In a solder wire feeder, this roller presses the wire against a driven, knurled wheel and keeps it in the middle.

Datum: the roller's own axis, z = 0 at the wire's middle, positive to the front.

- Wire: 0.6 to 1.6 mm, soft solder with a flux core, at up to 50 mm/s.
- Feed wheel: 16 mm across, rim from z = -3 to 3, axis parallel and 16 mm away. With no wire in, roller and wheel touch.
- It runs on a 623 ball bearing, 3 × 10 × 4, at z = -2 to 2. The bearing's inner ring is held by an M3 cap screw from the front, head 5.5 across.
- A lever stands behind, with its face at z = -2.5.
- Pressing force: 10 N empty, up to 17 N on the thickest wire.
- One per machine, 200 machines a year.

Wheel and axis distance fix the outside at 16 mm, so the groove and the bearing's seat are what I can shape. I turn it from 303 stainless, which flux does not rust. Rim, groove and bore are cut in one chucking, so they run true to each other.

The groove is 1 mm wide and 0.3 mm deep. A 0.6 mm wire lies in it and still stands 0.3 mm proud, enough for the knurl to grip. A 1.6 mm wire is too wide to drop in; it sits on both edges, 0.18 mm deep, and is centred all the same.

The bore is 9.99 mm, a press fit on the bearing. A 1 mm lip at the front, open to 8.5 mm, gives the outer ring a stop and clears the screw head. The rear face is level with the bearing at z = -2, 0.5 mm from the lever.

The part in build123d (millimetres):

```python
"""Pressure roller. Its groove keeps the wire in the middle."""

from build123d import *

WHEEL_D = 16
ROLLER_BEARING = (3, 10, 4)  # 623
ROLLER_BORE, ROLLER_LIP, ROLLER_LIP_D = ROLLER_BEARING[1] - 0.01, 1, 8.5  # N7, against a lip that touches the outer ring only


def profile(points):
    """Half the section of a round piece, as radius and height."""
    with BuildSketch(Plane.XZ) as half:
        Polygon(*points, align=None)
    return half.sketch


bore, rim, half = ROLLER_BORE / 2, WHEEL_D / 2, ROLLER_BEARING[2] / 2
with BuildPart() as roller:
    revolve(profile([(bore, -half), (rim, -half), (rim, -0.5), (rim - 0.3, -0.5), (rim - 0.3, 0.5), (rim, 0.5), (rim, half + ROLLER_LIP),
                     (ROLLER_LIP_D / 2, half + ROLLER_LIP), (ROLLER_LIP_D / 2, half), (bore, half)]), Axis.Z)

result = roller.part
```
